This small gear takes the drive off a coreless motor in a servo. The motor's shaft is 0.8 mm thick and ends 2.6 mm above the can's face; a nose covers the first 0.8 mm. The rotor can't bear a press force along its shaft.

The gear turns at up to 33,000 rpm and passes 1.8 mN m at stall. It drives a 32-tooth steel wheel at 3.56:1, module 0.2, profile shift −0.4, pressure angle 25 degrees, on an axis 4.07 mm away. The wheel's teeth lie 2.1 to 2.55 mm above the can's face. A hole of 2.6 mm surrounds the gear, and a ceiling stands at 2.9 mm. Greased, dry surroundings; 10,000 a year.

A ratio of 3.56 to a 32-tooth wheel makes nine teeth, and a shift of +0.25 fits the 4.07 mm centres. The tips are 2.28 mm across and clear the surrounding hole by 0.16 mm.

The load is light: 1.8 mN m at a radius of 0.9 mm is 2 N. Brass C360 carries it and machines easily. The teeth come ready on drawn pinion wire, so each piece is only faced, drilled, reamed and parted off.

No press is allowed, so the bore is 0.82 mm, a slip fit for retaining compound. The length of 1.5 mm is set by the bond, since the mesh needs only 0.45 mm. It gives 3.8 mm² of glued surface, which bears about 1.2 MPa at stall. Flush with the shaft's end, the pinion covers the whole wheel and stays 0.3 mm clear of both nose and ceiling.

The model, in OpenSCAD:

```openscad
// Motor pinion; z = 0 is its lower end, 1.1 mm above the can's face.

$fn = 96;
eps = 0.01;

PRESSURE_ANGLE = 25;  // gives the 9-tooth pinion thick roots without undercut

// Small pinion's teeth
TOOTH_MODULE = 0.2;
COUNT = 9;
SHIFT = 0.25;
TIP = 2.28;
THINNING = 0.01;

MOTOR_PINION_L = 1.5;
MOTOR_PINION_BORE = 0.82;  // bonded, flush with the shaft's end

function polar(radius, angle) = radius * [cos(angle), sin(angle)];

// Points of the arc from a through b to c, less than half a turn
function arc(a, b, c, n = 12) =
    let (
        u = b - a,
        v = c - a,
        uu = u * u,
        vv = v * v,
        centre = a + [v.y * uu - u.y * vv, u.x * vv - v.x * uu] / (2 * cross(u, v)),
        p = a - centre,
        q = c - centre,
        start = atan2(p.y, p.x),
        sweep = atan2(cross(p, q), p * q)
    )
    [for (i = [0:n]) centre + polar(norm(p), start + sweep * i / n)];

// The outline of involute teeth with round roots, one tooth on +x.
module toothed() {
    pitch_r = TOOTH_MODULE * COUNT / 2;
    step = 360 / COUNT;
    base_r = pitch_r * cos(PRESSURE_ANGLE);
    root_r = pitch_r - TOOTH_MODULE * (1.25 - SHIFT);
    tip_r = TIP / 2;
    thickness = TOOTH_MODULE * (PI / 2 + 2 * SHIFT * tan(PRESSURE_ANGLE)) - THINNING;

    function half_angle(radius) =
        let (roll = acos(min(base_r / radius, 1)))
        (thickness / (2 * pitch_r) + tan(PRESSURE_ANGLE) - tan(roll)) * 180 / PI
            - PRESSURE_ANGLE + roll;

    round_from = root_r * (1 + (step / 2 - half_angle(root_r)) * PI / 180);
    foot_r = max(base_r, round_from);
    middle_r = (foot_r + tip_r) / 2;
    foot = half_angle(foot_r);
    waist = half_angle(middle_r);
    land = half_angle(tip_r);

    polygon([
        for (k = [0:COUNT - 1])
            let (middle = k * step)
            each concat(
                // flank, foot to tip
                arc(polar(foot_r, middle - foot),
                    polar(middle_r, middle - waist),
                    polar(tip_r, middle - land)),
                // land between the flanks
                [for (i = [1:7]) polar(tip_r, middle + land * (i / 4 - 1))],
                // flank, tip to foot
                arc(polar(tip_r, middle + land),
                    polar(middle_r, middle + waist),
                    polar(foot_r, middle + foot)),
                // round root
                arc(polar(round_from, middle + foot),
                    polar(root_r, middle + step / 2),
                    polar(round_from, middle + step - foot), 24)
            )
    ]);
}

difference() {
    linear_extrude(MOTOR_PINION_L)
        toothed();
    translate([0, 0, -eps])
        cylinder(h = MOTOR_PINION_L + 2 * eps, d = MOTOR_PINION_BORE);
}
```
